Seen from below, this part closes off the underside of a chrome urn tap. It holds a spring on the tail of the tap's turning plug and is taken off with a spanner for descaling. Heights are from the shoulder on the plug's stem, upwards positive.
- Tail: M5 x 0.5, 5 mm long below the shoulder; the first 1.2 mm is an undercut and the end has a 0.3 mm chamfer.
- Shoulder: 6.5 mm across. The part must lock against it, so that the spring's length is fixed.
- Spring: 8.8 mm outside, lower end at height 0, pushing down with 35 N.
- Washer above: 13.5 mm across, underside at +1.4; it must not be touched.
- The plug and this part may sink 1 mm with wear.
- Hot splashes and descaler; the tail must not show.
- 30,000 a year.

A standard dome nut has no pocket for the spring, so this one is turned from 11 mm hexagon bar in free-cutting brass C360, then polished and plated.

The pocket is 9.2 mm across and 1 mm deep. Its floor takes the spring and locks on the stem's shoulder at the same height, so tightening does not change the spring's length. The rim stands 0.4 mm clear of the washer, and wear only widens that gap.

The tail has 3.5 mm of full thread, which is seven turns at 0.5 mm pitch. The nut is tapped 6 mm deep, 1 mm past the tail, so the tail cannot bottom before the shoulder seats. The drilled hole ends 6.75 mm below the floor and leaves 1.35 mm of dome on the axis. It is finished with a flat-bottomed drill, because the point of a common 118° drill is itself 1.35 mm long and would come through the dome.

A round 10.8 mm collar sits next to the washer. Below it, a 3.8 mm hexagon band takes the spanner, and the dome brings the height to 9.1 mm.

CAD program (FreeCAD, mm):

```python
"""Dome nut; z = 0 is its rim, 1 mm above the stem's shoulder."""

from math import atan, cos, radians, sin, tan
import FreeCAD as App
import Part
from FreeCAD import Vector

TAIL_D = 5
TAIL_PITCH = 0.5
POCKET_D, NUT_POCKET_L = 9.2, 1  # room for the spring's lower end
NUT_AF, NUT_H, NUT_HEX_H, NUT_BEVEL = 11, 9.1, 3.8, 25
NUT_COLLAR_D = 10.8
NUT_COLLAR_H = 1.1
NUT_THREAD_L, NUT_HOLE_L = 6, 6.75  # from the pocket's floor
NUT_CORNERS = NUT_AF / cos(radians(30))


def nut_profile():
    """Half section: collar, bevelled hexagon band and dome."""
    rim, corner = NUT_COLLAR_D / 2, NUT_CORNERS / 2 + 0.1
    bevel, shoulder = (corner - rim) * tan(radians(NUT_BEVEL)), -NUT_COLLAR_H - NUT_HEX_H
    dome_h = NUT_H + shoulder
    dome_r = (rim**2 + dome_h**2) / (2 * dome_h)
    half_angle = atan(dome_h / rim)
    dome_mid = Vector(dome_r * sin(half_angle), 0, -NUT_H + dome_r * (1 - cos(half_angle)))
    points = [
        Vector(0, 0, -NUT_H),
        Vector(0, 0, 0),
        Vector(rim, 0, 0),
        Vector(rim, 0, -NUT_COLLAR_H),
        Vector(corner, 0, -NUT_COLLAR_H - bevel),
        Vector(corner, 0, shoulder + bevel),
        Vector(rim, 0, shoulder),
    ]
    edges = [Part.LineSegment(a, b).toShape() for a, b in zip(points, points[1:])]
    edges.append(Part.Arc(points[-1], dome_mid, points[0]).toShape())
    return Part.Face(Part.Wire(edges))


down = Vector(0, 0, -1)
corners = [
    Vector(NUT_CORNERS / 2 * cos(radians(60 * i)), NUT_CORNERS / 2 * sin(radians(60 * i)), 0)
    for i in range(6)
]
# runs 1 mm past the top of the dome
hexagon = Part.Face(Part.makePolygon(corners + corners[:1])).extrude(down * (NUT_H + 1))

pocket_floor = Vector(0, 0, -NUT_POCKET_L)
nut = nut_profile().revolve(Vector(0, 0, 0), Vector(0, 0, 1), 360).common(hexagon)
nut = nut.cut(Part.makeCylinder(POCKET_D / 2, NUT_POCKET_L, Vector(0, 0, 0), down))
nut = nut.cut(Part.makeCylinder(TAIL_D / 2, NUT_THREAD_L, pocket_floor, down))
nut = nut.cut(Part.makeCylinder((TAIL_D - TAIL_PITCH) / 2, NUT_HOLE_L, pocket_floor, down))

result = nut.removeSplitter()
Part.show(result)
```
